Six cables enter a trolley's control cabinet through one removable piece, so that they can be fitted with their glands on the bench. It covers a 114 × 68 mm opening and presses on a 2 mm foam gasket; from the opening's centre, M4 screws stand at −66, 0 and 66 mm across and ±41 mm up and down. One 13 mm cable needs an M20 gland with a locknut 26 mm across flats, and five thinner ones need M16 glands with 22 mm locknuts, all in rain and vibration, for 60 cabinets a year.

The plate is flat and lightly loaded, so 1.2 mm DC01, laser-cut and painted, is enough. Each gland and its locknut clamp it between them, so it needs no threads.

At 150 × 100 mm it reaches 9 mm past the screw centres and covers the gasket all round. Six 4.5 mm holes spread the pressure; with 66 mm between screws along the plate and 82 mm across it, thin sheet stays down on soft foam.

The glands stand in two rows of three, 40 mm apart across and 38 mm between rows. This leaves at least 10 mm between the corners of neighbouring locknuts and keeps all of them within the opening. The M20 nut is the tight one, and must go in with a flat toward the opening's edge.

Its hole, 20.2 mm, is in the middle of the lower row. The other five are 16.2 mm.

CAD program (FreeCAD, mm):

```python
"""Gland plate."""

import FreeCAD as App
import Part
from FreeCAD import Vector

SIDES = (-1, 1)
CLEAR = {3: 3.4, 4: 4.5, 5: 5.5, 6: 6.6, 8: 9, 10: 11, 12: 13.5}
SHEET = 1.2
ENTRY_PLATE = (150, 100)
ENTRY_SCREWS = (66, 82)
GLAND_PITCH = (40, 38)


def grid(x_pitch, y_pitch, z=0, columns=2, rows=2):
    return [Vector((i - (columns - 1) / 2) * x_pitch, (j - (rows - 1) / 2) * y_pitch, z) for i in range(columns) for j in range(rows)]


ENTRY_HOLES = grid(*ENTRY_SCREWS, columns=3)
BRAKE_GLAND, MOTOR_GLAND, HALL_GLAND, CORD_GLAND, MINUS_GLAND, PLUS_GLAND = [Vector(-k * GLAND_PITCH[0], s * GLAND_PITCH[1] / 2, 0) for s in SIDES for k in (-1, 0, 1)]
SMALL_GLANDS = [BRAKE_GLAND, HALL_GLAND, CORD_GLAND, MINUS_GLAND, PLUS_GLAND]

plate = Part.makeBox(*ENTRY_PLATE, SHEET, Vector(-ENTRY_PLATE[0] / 2, -ENTRY_PLATE[1] / 2, 0))
plate = plate.makeFillet(4, [e for e in plate.Edges if abs(e.CenterOfMass.z - SHEET / 2) < 1e-6])
for d, spots in ((CLEAR[4], ENTRY_HOLES), (16.2, SMALL_GLANDS), (20.2, [MOTOR_GLAND])):
    for spot in spots:
        plate = plate.cut(Part.makeCylinder(d / 2, SHEET + 2, spot - Vector(0, 0, 1)))

result = plate
Part.show(result)
```
